- Joins a spear valve's gear case to the inlet bend, round the moving rod.
- Datum: the bend's end face, on the rod's axis.
- Bend: ring groove 190 outside, 164 inside, 5 deep; six M20 on 276.
- Gear case, 408 out: same groove; four M12, 46 to each side, 109 above and below; underside 124 below the axis.
- Crosshead, 84 across, travels from 74 to 174 out. Its pin points right, into a slotted guide plate, 320 × 184, starting 48 out with its inner face 108 from the axis. Four M10 at 122 and 354 out, 78 above and below.
- A pointer, 8 thick, rises from the crosshead, 9 further out, to a scale strip 156 × 30, 101 up, its middle 133 out, on two M4 134 apart.
- A cable passes the bend end, 30° up from the right; its clip takes an M6, 14 out.
- Two gland nuts, 58 above and below the rod, 26 out, need a ratchet. The gland weeps.
- Thrust 30 kN, pulling the ends apart.
- 20 yearly; no hard tooling.

A tube carries the thrust straight from gear case to bend and keeps both in line. It is cast iron on a foam pattern, which gives windows and pads without hard tooling. After stress relief both ends are turned, each with a 189.9 mm spigot, 4 long, for its groove.

- The tube is 204 mm outside and 172 inside, so the 84 mm crosshead runs clear.
- An opening 296 mm long, 108 high near the bend and 72 near the gear case, goes through both sides. On the left it lets a ratchet in to the gland nuts. On the right the crosshead's pin passes through it to the guide plate.
- At the opening's highest point about 5,600 mm² of tube remains, so 30 kN gives 30,000 / 5,600 = 5.4 MPa.
- A flat pad, 108 mm from the axis, seats the guide plate.
- A slot of 114 × 10 in the top frees the pointer over its 100 mm travel.
- A 12 mm hole in the floor drains the gland's water.

The part in FreeCAD (millimetres):

```python
"""Yoke. z runs out along the rod from the bend's end face, y up, x to the right as seen from the gear case.

Names in _S, and the first values of PLATE_SCREWS, are stations along the rod, in which that face lies at 1734.
"""

import math
import FreeCAD as App
import Part
from FreeCAD import Vector


def sin(angle):
    return math.sin(math.radians(angle))


def cos(angle):
    return math.cos(math.radians(angle))


def on_circle(d, count, start=0, centre=(0, 0)):
    return [(centre[0] + d / 2 * cos(start + 360 * k / count), centre[1] + d / 2 * sin(start + 360 * k / count)) for k in range(count)]


def corners(x, y):
    return [(-x, -y), (x, -y), (x, y), (-x, y)]


SIDES = (-1, 1)
BLEND_R = 12
EDGE_R = 5
SPIGOT_L = 4
YOKE_S = 1734
YOKE_FLANGE_D = 320
YOKE_FLANGE_T = 28
YOKE_SPIGOT = 190
YOKE_BOLTS = on_circle(276, 6)
STROKE = 100
ROD_END_S = 1826
YOKE_D, YOKE_BORE = 204, 172
YOKE_L, REAR_FLANGE_D, REAR_FLANGE_T = 408, 264, 20
YOKE_CONE_D, YOKE_CONE_L, YOKE_BLEND_R = 216, 120, 4
YOKE_DRAIN_D, YOKE_DRAIN_AT = 12, 160  # lets out what weeps from the gland
WINDOW_S, WINDOW_L, WINDOW_D, WINDOW_END_D, WINDOW_RIM, WINDOW_U = 1850, 206, 108, 72, 13, 113
CROSSHEAD_L = 36
CROSSHEAD_S = ROD_END_S - CROSSHEAD_L / 2
PLATE_U = 108
PLATE_S = 1782
PLATE_L = 320
PLATE_W = 184
PLATE_SCREWS, PLATE_SCREW_DEPTH = [(s, v) for s in (1856, 2088) for v in (-78, 78)], 18
POINTER_AT = 9
POINTER_D = 8
SCALE_S = CROSSHEAD_S + POINTER_AT + STROKE / 2
SCALE_V = 101
SCALE_L = 156
SCALE_W = 30
SCALE_SEAT, SCALE_SLOT = (SCALE_L + 2, SCALE_W + 2), (STROKE + POINTER_D + 6, POINTER_D + 2)
SCALE_SCREWS, SCALE_SCREW_DEPTH = [(side * 67, 0) for side in SIDES], 8
CASE_BOTTOM = -124
CASE_SCREWS = corners(46, 109)
CLIP_ANGLE = 30
CLIP_SCREW_DEPTH = 12
METRIC = {4: (0.7, 4.5, 7, 2.8, 3.2, 7), 5: (0.8, 5.5, 8, 3.5, 4.7, 8.5), 6: (1, 6.6, 10, 4, 5.2, 10), 8: (1.25, 9, 13, 5.3, 6.8, 13), 10: (1.5, 11, 16, 6.4, 8.4, 16),
          12: (1.75, 13.5, 18, 7.5, 10.8, 18), 16: (2, 17.5, 24, 10, 14.8, 24), 20: (2.5, 22, 30, 12.5, 18, 30), 24: (3, 26, 36, 15, 21.5, 36)}
CENTRE = [(0, 0)]
X, Y, Z = Vector(1, 0, 0), Vector(0, 1, 0), Vector(0, 0, 1)


def side_plane(z=0, y=0):
    """x out along the rod, y up, z to the left."""
    return App.Placement(Vector(0, y, z), App.Rotation(Y, -90))


YOKE_SIDE = side_plane(-YOKE_S)
CLIP_DIR = Vector(cos(CLIP_ANGLE), sin(CLIP_ANGLE), 0)
YOKE_CLIP = App.Placement(CLIP_DIR * (YOKE_FLANGE_D / 2) + Z * (YOKE_FLANGE_T / 2), App.Rotation(Z, CLIP_DIR))
YOKE_TOP = App.Placement(Vector(0, SCALE_V, SCALE_S - YOKE_S), App.Rotation(Z, X, Y, "ZXY"))
YOKE_DRAIN = App.Placement(Vector(0, 0, YOKE_DRAIN_AT), App.Rotation(Z, Y))


def turned(profile):
    """Revolves corners (radius, z) or (radius, z, fillet) about z; the first corner is sharp."""
    points = [Vector(0, -p[0], p[1]) for p in profile]
    edges = []
    here = points[0]
    for k in range(1, len(points)):
        point = points[k]
        if len(profile[k]) == 3:
            r = profile[k][2]
            back = (points[k - 1] - point).normalize()
            ahead = (points[(k + 1) % len(points)] - point).normalize()
            half = back.getAngle(ahead) / 2
            start = point + back * (r / math.tan(half))
            middle = point + (back + ahead).normalize() * (r / math.sin(half) - r)
            end = point + ahead * (r / math.tan(half))
            edges.append(Part.LineSegment(here, start).toShape())
            edges.append(Part.Arc(start, middle, end).toShape())
            here = end
        else:
            edges.append(Part.LineSegment(here, point).toShape())
            here = point
    edges.append(Part.LineSegment(here, points[0]).toShape())
    return Part.Face(Part.Wire(edges)).revolve(Vector(0, 0, 0), Z, 360)


def bore(d, z0, z1, places=CENTRE, at=App.Placement()):
    direction = at.Rotation.multVec(Vector(0, 0, math.copysign(1, z1 - z0)))
    return [Part.makeCylinder(d / 2, abs(z1 - z0), at.multVec(Vector(x, y, z0)), direction) for x, y in places]


def slot(size, z0, z1, at):
    """size is its length along x and its width."""
    length, width = size[0] - size[1], size[1]
    oblong = belt(width, width, length).translated(Vector(-length / 2, 0, z0))
    return oblong.extrude(Vector(0, 0, z1 - z0)).transformed(at.toMatrix())


def tapped(m, face, depth, places=CENTRE, at=App.Placement()):
    """Threads from the face, along z by depth; the drill runs three pitches further."""
    pitch = METRIC[m][0]
    return (bore(m, face, face + depth, places, at)
            + bore(m - pitch, face, face + depth + math.copysign(3 * pitch, depth), places, at))


def blend(casting, feature, r):
    """Joins a feature to the casting and fillets the seam that it makes."""
    joined = casting.fuse(feature).removeSplitter()
    seam = []
    for edge in joined.Edges:
        middle = Part.Vertex(edge.valueAt((edge.FirstParameter + edge.LastParameter) / 2))
        if all(shape.Shells[0].distToShape(middle)[0] < 0.01 for shape in (casting, feature)):
            seam.append(edge)
    return joined.makeFillet(r, seam)


def belt(d0, d1, length):
    """The outline round two circles, the second at length along x."""
    angle = math.degrees(math.acos((d0 - d1) / 2 / length))
    near, far = ([Vector(x + d / 2 * cos(angle), side * d / 2 * sin(angle), 0) for side in SIDES] for x, d in ((0, d0), (length, d1)))
    return Part.Face(Part.Wire([
        Part.LineSegment(near[0], far[0]).toShape(),
        Part.Arc(far[0], Vector(length + d1 / 2, 0, 0), far[1]).toShape(),
        Part.LineSegment(far[1], near[1]).toShape(),
        Part.Arc(near[1], Vector(-d0 / 2, 0, 0), near[0]).toShape(),
    ]))


def yoke_window(rim, u0, u1):
    face = belt(WINDOW_D + 2 * rim, WINDOW_END_D + 2 * rim, WINDOW_L).translated(Vector(WINDOW_S, 0, u0))
    return face.extrude(Vector(0, 0, u1 - u0)).transformed(YOKE_SIDE.toMatrix())


def yoke_profile():
    outer, spigot, rim, rear = YOKE_D / 2, YOKE_SPIGOT / 2 - 0.04, YOKE_FLANGE_D / 2, YOKE_L - REAR_FLANGE_T
    return [(0, -SPIGOT_L), (spigot - 1, -SPIGOT_L), (spigot, 1 - SPIGOT_L), (spigot, 0), (rim - 1, 0), (rim, 1), (rim, YOKE_FLANGE_T - 2), (rim - 2, YOKE_FLANGE_T),
            (YOKE_CONE_D / 2, YOKE_FLANGE_T, EDGE_R), (outer, YOKE_CONE_L, YOKE_D), (outer, rear, YOKE_BLEND_R), (REAR_FLANGE_D / 2, rear), (REAR_FLANGE_D / 2, YOKE_L),
            (spigot, YOKE_L), (spigot, YOKE_L + SPIGOT_L - 1), (spigot - 1, YOKE_L + SPIGOT_L), (0, YOKE_L + SPIGOT_L)]


def yoke_casting():
    # window frame
    casting = blend(turned(yoke_profile()), yoke_window(WINDOW_RIM, 0, WINDOW_U), YOKE_BLEND_R)
    casting = casting.makeFillet(YOKE_BLEND_R / 2, [e for e in casting.Edges if abs(e.CenterOfMass.x + WINDOW_U) < 0.001])

    # seat of the plate
    z = PLATE_S - YOKE_S
    seat = Part.makeBox(2 * PLATE_U, PLATE_W, PLATE_L, Vector(0, -PLATE_W / 2, z))
    seat = seat.makeFillet(BLEND_R, [e for e in seat.Edges if e.BoundBox.XLength > PLATE_U])
    casting = blend(casting, seat, YOKE_BLEND_R)
    casting = casting.cut(Part.makeBox(PLATE_U, 2 * PLATE_W, PLATE_L + 2 * YOKE_BLEND_R, Vector(PLATE_U, -PLATE_W, z - YOKE_BLEND_R)))

    # flat under the rear flange
    casting = casting.cut(Part.makeBox(2 * YOKE_D, YOKE_D + CASE_BOTTOM, REAR_FLANGE_T, Vector(-YOKE_D, -YOKE_D, YOKE_L - REAR_FLANGE_T)))

    casting = casting.cut(bore(YOKE_BORE, -SPIGOT_L, YOKE_L + SPIGOT_L)[0])
    return casting.cut(yoke_window(0, -YOKE_D, YOKE_D))


yoke = yoke_casting()
cuts = bore(METRIC[20][1], 0, YOKE_FLANGE_T, YOKE_BOLTS)
cuts += bore(METRIC[12][1], YOKE_L - REAR_FLANGE_T, YOKE_L, CASE_SCREWS)
cuts += tapped(10, -PLATE_U, PLATE_SCREW_DEPTH, PLATE_SCREWS, YOKE_SIDE)
cuts += tapped(6, 0, -CLIP_SCREW_DEPTH, at=YOKE_CLIP)
cuts += bore(YOKE_DRAIN_D, -YOKE_D, 0, at=YOKE_DRAIN)
for size, floor in ((SCALE_SLOT, -SCALE_V / 2), (SCALE_SEAT, 0)):
    cuts.append(slot(size, floor, YOKE_CONE_D / 2 - SCALE_V, YOKE_TOP))
cuts += tapped(4, 0, -SCALE_SCREW_DEPTH, SCALE_SCREWS, YOKE_TOP)
for tool in cuts:
    yoke = yoke.cut(tool)

result = yoke.removeSplitter()
Part.show(result)
```
